- Where: the side of an aluminium end block, over the bore through which the return pulley goes in.
- Job: close that bore to dust and hold one of the pulley's two bearings.
- Datum: pulley mid-plane; the block's side is 40 out.
- Block: 56 H7 bore; at its mouth a 60.4 mm square recess, 4 deep; M3 threads at ±26 lengthwise, ±17 in height.
- Bearing: 37 outside, 7 wide, outer face 26 out.
- Turning parts to clear: pulley flange, 55 diameter, to 15.6; hub to 17; shaft end to 26.5.
- Load on this bearing: about 630 N radially.
- Must lie flush with the block's side and come out without prying.
- Needed: 500 a year.

The bearing can only run true if its seat is concentric with the spigot that fits the block. Both are turned in one chucking, with the flange face, from 6061-T6. The flange is then milled to a 60 mm square.

The spigot is 55.98 mm, an easy fit in the 56 H7 bore, and 18 mm long. It starts 18 mm from the pulley's mid-plane, so it clears the flange by 2.4 mm. The 37 mm seat is 8 mm deep. Behind it a 34 mm relief goes 2 mm further, so the shoulder meets only the outer ring and the shaft end has 1.5 mm of room.

Four countersunk M3 screws keep the 4 mm flange flush. A flush cap offers nothing to grip, so a central M6 thread takes a puller screw. It is blind, with 3 mm left behind it, and lets in no dust.

The model, in build123d:

```python
"""Bore cap. Shuts the idler block and carries the near 6805. z runs outward from the pulley's mid-plane, x lengthwise, y up."""

from build123d import *

WIDTH = 80
PITCH = {3: 0.5, 4: 0.7, 5: 0.8, 6: 1.0}
CLEAR = {3: 3.4, 4: 4.5, 5: 5.5}
SUNK_D = {3: 6.72, 4: 8.96}  # ISO 10642 heads
LEAD_IN = 0.5
PULLEY_L = 34  # over the hubs
BEARING = (25, 37, 7)  # 6805
SHAFT_D, SEAT_D, BEARING_W = BEARING
SEAT_Y = PULLEY_L / 2 + BEARING_W
COLLAR_W = 2  # of the idler shaft
PULLER_THREAD = (12, 6)  # M6 in idler shaft and bore cap, which draws them out
SHOULDER_D = 34  # touches the outer ring only
SHOULDER_RELIEF = 2
MOUTH_D = 56  # H7, passes the pulley's flanges
MOUTH_PLAY = 0.02  # g6 on the spigot
UNIT_FLANGE = (60, 4, 4)  # sunk flush in the block: square, thick, corner
UNIT_Y = WIDTH / 2 - UNIT_FLANGE[1]
UNIT_SCREWS = [(a * 26, b * 17) for a in (-1, 1) for b in (-1, 1)]  # M3
CAP_Y = 18  # inner face of the bore cap
CAP_SEAT_Y = SEAT_Y + COLLAR_W
UP = (Align.CENTER, Align.CENTER, Align.MIN)
DOWN = (Align.CENTER, Align.CENTER, Align.MAX)
Z = Vector(0, 0, 1)


def facing(way, *points):
    """Places whose z points that way."""
    return [Plane(origin=point, z_dir=way).location for point in points]


def drilled(d, depth):
    Cylinder(d / 2, depth, align=DOWN, mode=Mode.SUBTRACT)


def tapped(d, depth):
    """A blind thread, with its core drilled three pitches deeper."""
    drilled(d, depth)
    drilled(d - PITCH[d], depth + 3 * PITCH[d])


def countersunk(d, mouth):
    Cone(d / 2, mouth / 2, (mouth - d) / 2, align=DOWN, mode=Mode.SUBTRACT)


def bored(d, depth):
    """A seat with its lead-in."""
    drilled(d, depth)
    countersunk(d, d + 2 * LEAD_IN)


def unit_body(start):
    """A spigot from start, and a square flange with holes for four countersunk screws."""
    square, thick, corner = UNIT_FLANGE
    with BuildPart() as body:
        with Locations((0, 0, start)):
            Cylinder((MOUTH_D - MOUTH_PLAY) / 2, UNIT_Y - start, align=UP)
        chamfer(body.faces().sort_by(Axis.Z)[0].edges(), LEAD_IN)
        with BuildSketch(Plane.XY.offset(UNIT_Y)):
            RectangleRounded(square, square, corner)
        extrude(amount=thick)
        with Locations(*[(x, y, WIDTH / 2) for x, y in UNIT_SCREWS]):
            drilled(CLEAR[3], thick)
            countersunk(CLEAR[3], SUNK_D[3])
    return body.part


body = unit_body(CAP_Y)
with BuildPart() as cap:
    add(body)
    with Locations(*facing(-Z, (0, 0, CAP_Y))):
        bored(SEAT_D, CAP_SEAT_Y - CAP_Y)  # H7
        drilled(SHOULDER_D, CAP_SEAT_Y + SHOULDER_RELIEF - CAP_Y)
    with Locations((0, 0, WIDTH / 2)):
        tapped(6, PULLER_THREAD[1])

result = cap.part
```
